- Last reduction before the output of a micro servo; both its meshes face the same parallel axis, 5.8 mm away.
- Runs free on a fixed 1.2 mm steel pin. z = 0 is the 3 mm wide gear end on which it rests; a fixed stop lies above at z = 6.25.
- Driver: 7 teeth, module 0.355, 20 degrees, shift +0.7, tips 3.56 mm, z = -0.3 to 2.2. Reduction 3.57:1.
- Driven acetal wheel: 22 teeth, module 0.39, 25 degrees, tips 9.4 mm, z = 2.2 to 6.1. Reduction 3.14:1.
- The housing leaves a round room of 10 mm up to z = 3.0.
- At stall it carries 0.06 N m and pushes the driven wheel with 40 N; about 315 rpm at full speed.
- Greased, 0 to 55 degrees C.
- 1,000,000 a year.

Forty newtons on a seven-tooth pinion decides this part. Acetal is stronger than damp nylon and runs smoothly on steel. I estimate 64 MPa at the pinion's roots at stall, against 90 MPa in bending at room temperature. That is to be tested, and a hot stall has little margin.

The pinion therefore meshes over the driven wheel's full 3.9 mm. Its bore of 1.24 mm leaves a 0.41 mm rim under the roots. The 25-tooth wheel below carries less force and is 1.9 mm thick, 9.46 mm over the tips.

The whole gear is 6.1 mm long. That leaves 0.15 mm of end play under the stop and a long bore to keep it upright on the pin.

Wheel and pinion are moulded in one insert, so they share one axis. Three wells, 1.3 mm across and 0.4 mm deep, in the wheel's back take the gate scars below the face, where they cannot rub on anything.

The model, in build123d:

```python
"""Third gear."""

from collections import namedtuple
from math import acos, cos, degrees, pi, radians, sin, tan
from build123d import *

DECK_Z = 16.0
Stage = namedtuple("Stage", "pinion wheel module angle centres shift pinion_tip_d wheel_tip_d backlash")
MOTOR_CENTRES, GEAR_CENTRES, TIP_CLEARANCE = 5.65, 5.8, 0.07
STAGES = [  # tooth counts and forms
    Stage(9, 47, 0.2, 20, MOTOR_CENTRES, 0.76, 2.44, 9.7, 0.04),
    Stage(9, 37, 0.25, 20, GEAR_CENTRES, 0.44, 2.97, 9.64, 0.04),
    Stage(7, 25, 0.355, 20, GEAR_CENTRES, 0.7, 3.56, 9.46, 0.02),
    Stage(7, 22, 0.39, 25, GEAR_CENTRES, 0.44, 3.76, 9.4, 0.015),
]
PAD_H = 0.1
WHEEL_GAP = 0.3
WHEEL_W = [0.7, 0.9, 1.9, 3.9]  # shared out by load
WHEEL_Z = [DECK_Z + PAD_H + sum(WHEEL_W[:k]) + k * WHEEL_GAP for k in range(4)]
GEAR_H = [WHEEL_Z[2] - WHEEL_Z[0], WHEEL_Z[3] - WHEEL_Z[1], WHEEL_Z[3] + WHEEL_W[3] - WHEEL_Z[2]]
GATE_RING_R, GATE_WELL_D, GATE_ROOM = 2.6, 1.3, 0.4  # the gates' scars lie in three wells in the wheel's back
PIN_BORE = 1.24
LEAD_IN = 0.1
UP = (Align.CENTER, Align.CENTER, Align.MIN)


def level(z):
    return Plane.XY.offset(z)


def polar(radius, angle):
    return radius * cos(radians(angle)), radius * sin(radians(angle))


def involute(angle):
    return tan(angle) - angle


def involute_teeth(stage, count, shift, thinning, tip_d, mate_tip_d, first_tooth):
    """The outline of a spur gear with fully rounded roots; the middle of one tooth is at the angle first_tooth."""
    alpha, pitch_r, pitch = radians(stage.angle), stage.module * count / 2, 360 / count
    base_r, tip_r, root_r = pitch_r * cos(alpha), tip_d / 2, stage.centres - mate_tip_d / 2 - TIP_CLEARANCE
    thickness = stage.module * (pi / 2 + 2 * shift * tan(alpha)) - thinning

    def roll(r):
        return acos(min(base_r / r, 1))

    def half_angle(r):
        return degrees(thickness / (2 * pitch_r) + involute(alpha) - involute(roll(r)))

    def fillet_bottom(r):
        """How deep the arc reaches that touches both flanks of a gap at the radius r."""
        gap = radians(pitch / 2 - half_angle(r))
        return r * (cos(roll(r)) - sin(gap)) / cos(gap + roll(r))

    foot_r = min((root_r + (tip_r - root_r) * k / 500 for k in range(250)), key=lambda r: abs(fillet_bottom(r) - root_r))
    start_r = max(foot_r, base_r)
    radii = [start_r + (tip_r - start_r) * (k / 4) ** 1.5 for k in range(5)]
    foot, tip = half_angle(foot_r), half_angle(tip_r)
    with BuildSketch(mode=Mode.PRIVATE) as outline:
        with BuildLine():
            for middle in (first_tooth + k * pitch for k in range(count)):
                for side in (-1, 1):
                    Spline([polar(r, middle + side * half_angle(r)) for r in radii])
                    if foot_r < base_r:
                        Line(polar(foot_r, middle + side * foot), polar(base_r, middle + side * foot))
                ThreePointArc(polar(tip_r, middle - tip), polar(tip_r, middle), polar(tip_r, middle + tip))
                ThreePointArc(polar(foot_r, middle + foot), polar(root_r, middle + pitch / 2), polar(foot_r, middle + pitch - foot))
        make_face()
    return outline.sketch


def pinion_teeth(number, toward):
    """A stage's pinion, with a tooth toward its wheel."""
    stage = STAGES[number]
    return involute_teeth(stage, stage.pinion, stage.shift, 0, stage.pinion_tip_d, stage.wheel_tip_d, toward)


def wheel_teeth(number, toward):
    """A stage's wheel, with a gap toward its pinion; its shift makes up what the centres ask."""
    stage = STAGES[number]
    alpha, teeth = radians(stage.angle), stage.pinion + stage.wheel
    running_angle = acos(stage.module * teeth * cos(alpha) / (2 * stage.centres))
    shift = (involute(running_angle) - involute(alpha)) * teeth / (2 * tan(alpha)) - stage.shift
    return involute_teeth(stage, stage.wheel, shift, stage.backlash, stage.wheel_tip_d, stage.pinion_tip_d, toward + 180 / stage.wheel)


stage = 2
wheel_toward = 0
pinion_toward = 0
bore = PIN_BORE

with BuildPart() as gear:
    extrude(wheel_teeth(stage, wheel_toward), WHEEL_W[stage])
    if stage > 0:
        with PolarLocations(GATE_RING_R, 3):
            Cylinder(GATE_WELL_D / 2, GATE_ROOM, align=UP, mode=Mode.SUBTRACT)
    with BuildSketch(level(WHEEL_W[stage])):
        add(pinion_teeth(stage + 1, pinion_toward))
    extrude(amount=GEAR_H[stage] - WHEEL_W[stage])
    with Locations(Plane.XY.rotated((180, 0, 0))):
        CounterSinkHole(bore / 2, bore / 2 + LEAD_IN, counter_sink_angle=60)

result = gear.part
```
